- Job: carries both live ends of a 35 kV outdoor fuse cutout and insulates them from an earthed clamp round its middle.
- Datum: the middle of its length, on its axis.
- Clamp: 35 mm wide, centred on the datum, closing on an 88 mm diameter through soft sleeves.
- End brackets: centred 324 mm above and below the datum. Their pads are 36 mm high and bear on a 72 mm diameter; a steel band draws each one tight.
- Creepage from each bracket to the clamp: 700 mm or more.
- Loads: 150 N sideways, 393 mm from the datum; a shock of 130 N·m in bending at the lower bracket, when a falling part is stopped.
- Rain, sun, -30 to +40 C, hot fuse gas nearby.
- 3,000 a year.

Only about 290 mm of length lies between clamp and bracket, so the surface must be folded to more than twice that.

Porcelain stands sun, rain and hot gas. It is turned from an extruded blank, glazed and fired, which asks for a solid core and round edges.

Each half has 13 sheds at 20.5 mm pitch, 145 and 132 mm across in turn on a 92 mm core. They taper from 13 mm at the root to 6.6 mm at the rim, with 3.5 mm radii. The surface comes to 7 × 55 + 6 × 43 + 12 × 7.5 + 36 mm at the ends, about 770 mm.

Bending is slight: the shock on the 72 mm neck gives 130,000 / 36,600 = 3.55 MPa.

Firing shifts the 700 mm length by up to 12 mm either way. The necks are therefore plain cylinders that run on past the pads, and the brackets are set by a jig and not by the ends.

The model, in FreeCAD:

```python
"""Insulator."""

import math

import FreeCAD as App
import Part
from FreeCAD import Vector

LENGTH, NECK_D, WAIST_D, CORE_D = 700, 72, 88, 92  # fired to 12 either way in length: a jig sets the brackets on the necks
SHED_D, SHEDS, SHED_PITCH, FIRST_SHED = (145, 132), 13, 20.5, 39
SHED_RIM, SHED_ROOT, SHED_R = 6.6, 13, 3.5

half = []
for n in range(SHEDS):
    z, rim = FIRST_SHED + n * SHED_PITCH, SHED_D[n % 2] / 2
    half += [(CORE_D / 2, z - SHED_ROOT / 2), (rim, z - SHED_RIM / 2),
             (rim, z + SHED_RIM / 2), (CORE_D / 2, z + SHED_ROOT / 2)]
half[0] = (WAIST_D / 2, half[0][1])
half[-1:] = [(NECK_D / 2, z + SHED_ROOT), (NECK_D / 2, LENGTH / 2), (0, LENGTH / 2)]

points = [Vector(r, 0, -z) for r, z in reversed(half)] + [Vector(r, 0, z) for r, z in half]
side = []
start = points[0]
for before, corner, after in zip(points, points[1:], points[2:]):
    back = (before - corner).normalize()
    ahead = (after - corner).normalize()
    angle = back.getAngle(ahead) / 2
    setback = SHED_R / math.tan(angle)
    arc_start = corner + back * setback
    arc_mid = corner + (back + ahead).normalize() * (SHED_R / math.sin(angle) - SHED_R)
    arc_end = corner + ahead * setback
    side.append(Part.LineSegment(start, arc_start).toShape())
    side.append(Part.Arc(arc_start, arc_mid, arc_end).toShape())
    start = arc_end
side.append(Part.LineSegment(start, points[-1]).toShape())
side.append(Part.LineSegment(points[-1], points[0]).toShape())

profile = Part.Face(Part.Wire(side))
result = profile.revolve(Vector(0, 0, 0), Vector(0, 0, 1), 360)
Part.show(result)
```
